Tread for the driven wheels of a 3.5 kg robot vacuum that crosses hard floors, carpet and door sills of 15 mm.
- Rolling diameter: 70 mm.
- Sits on an ABS rim 56 mm across and 17 mm wide, 56.3 mm at its middle. Twelve keys stand on the rim's centre line, each 2 mm wide, 1.25 mm high and 5 mm long.
- A fixed guard passes 36.6 mm from the axle.
- Load 15 N, the same sideways in a skid; up to 0.91 N m of drive in both directions.
- Wet floors from mopping, dust and hair.
- It must not creep round the rim or come off.
- 600,000 a year, with no gluing.

Grip on a sill edge and a sure hold on the rim decide this piece. I mould TPE straight over the ABS rim as a second injection shot. It flows round the twelve keys, which then stop it turning or sliding off, and no glue is needed.

The tread is 18 mm wide with two rows of twenty lugs, about 2 mm high. The rows are half a pitch apart, so a fresh lug meets a sill every 9°, or 5.5 mm of travel, and the wheel rolls more evenly than with lugs in line. The gaps widen outward, which helps dirt fall out.

Under the gaps there are still 3.6 mm of TPE over the keys. The 35 mm tread radius leaves 1.6 mm to the guard.

The mould parts between the two rows, and each row's gaps are drafted toward its own side, so both halves pull off straight.

The part in FreeCAD (millimetres):

```python
"""Tyre."""

import math
import FreeCAD as App
import Part
from FreeCAD import Vector

DRAFT = 1
TYRE_D, TYRE_W, LUGS, LUG_H = 70, 18, 20, 2
WHEEL_MID = -10.5
HUB_D = 56
HUB_W = 17
HUB_FACE, HUB_BACK = WHEEL_MID + HUB_W / 2, WHEEL_MID - HUB_W / 2
HUB_KEYS = 12
KEY_W = 2
KEY_H = 1.4
KEY_L = 5
BEAD_R = (28.5, 30.4)
NOTCH_W = (4.2, 6.6)  # between two lugs, at the root and 0.35 mm outside the tread, where the cutter ends


def turned(profile):
    """A profile (r, z) revolved about the upright axis."""
    points = [Vector(r, 0, z) for r, z in profile]
    face = Part.Face(Part.makePolygon(points + points[:1]))
    return face.revolve(Vector(0, 0, 0), Vector(0, 0, 1), 360)


def lean(height, draft=DRAFT):
    """How far a drafted wall leans over a height."""
    return abs(height) * math.tan(math.radians(draft))


def drafted(corners, z, height, draft=DRAFT):
    """A prism on a convex, counterclockwise outline at z, narrowing over its height (negative goes down)."""
    base = [Vector(x, y, z) for x, y in corners]
    inset = lean(height, draft)
    end = []
    for i, p in enumerate(base):
        a = (p - base[i - 1]).normalize()
        b = (base[(i + 1) % len(base)] - p).normalize()
        end.append(p + (b - a) * (inset / a.cross(b).z) + Vector(0, 0, height))
    wires = [Part.makePolygon(points + points[:1]) for points in (base, end)]
    return Part.makeLoft(wires, True, True)


def around(shape, count, start_angle=0):
    """Copies of a shape spaced evenly about the upright axis."""
    return [shape.rotated(Vector(0, 0, 0), Vector(0, 0, 1), start_angle + i * 360 / count) for i in range(count)]


def hub_rim():
    """The hub's outside, with the keys that lock the tyre."""
    r = HUB_D / 2
    rim = turned([(0, HUB_FACE), (r, HUB_FACE), (r + lean(HUB_W / 2), WHEEL_MID), (r, HUB_BACK), (0, HUB_BACK)])
    outline = [(r - KEY_H, -KEY_W / 2), (r + KEY_H, -KEY_W / 2), (r + KEY_H, KEY_W / 2), (r - KEY_H, KEY_W / 2)]
    keys = []
    for height in (KEY_L / 2, -KEY_L / 2):
        keys += around(drafted(outline, WHEEL_MID, height, 2 * DRAFT), HUB_KEYS)
    return rim.multiFuse(keys).removeSplitter()


r, half = TYRE_D / 2, TYRE_W / 2
side = [(HUB_D / 2 - 1, HUB_W / 2 - 0.5), (BEAD_R[0] - 0.2, HUB_W / 2 - 0.5), (BEAD_R[0], half - 0.2), (BEAD_R[0] + 0.3, half), (BEAD_R[1] - 0.3, half),
        (BEAD_R[1], half - 0.4), (r - LUG_H, half - 0.6), (r - 0.5, half - 0.9), (r - 0.1, half - 1.5)]
tyre = turned([*((x, WHEEL_MID + z) for x, z in side), (r, WHEEL_MID), *((x, WHEEL_MID - z) for x, z in reversed(side))])

# Two rows of lugs, half a pitch apart
root = r - LUG_H - 0.15
tip = root + LUG_H + 0.5
notch = [(root, -NOTCH_W[0] / 2), (tip, -NOTCH_W[1] / 2), (tip, NOTCH_W[1] / 2), (root, NOTCH_W[0] / 2)]
for row in (1, -1):
    cutter = drafted(notch, WHEEL_MID + row * half, -row * half)
    tyre = tyre.cut(around(cutter, LUGS, (1 - row) * 90 / LUGS)).removeSplitter()
tyre = tyre.cut(hub_rim()).removeSplitter()

result = tyre
Part.show(result)
```
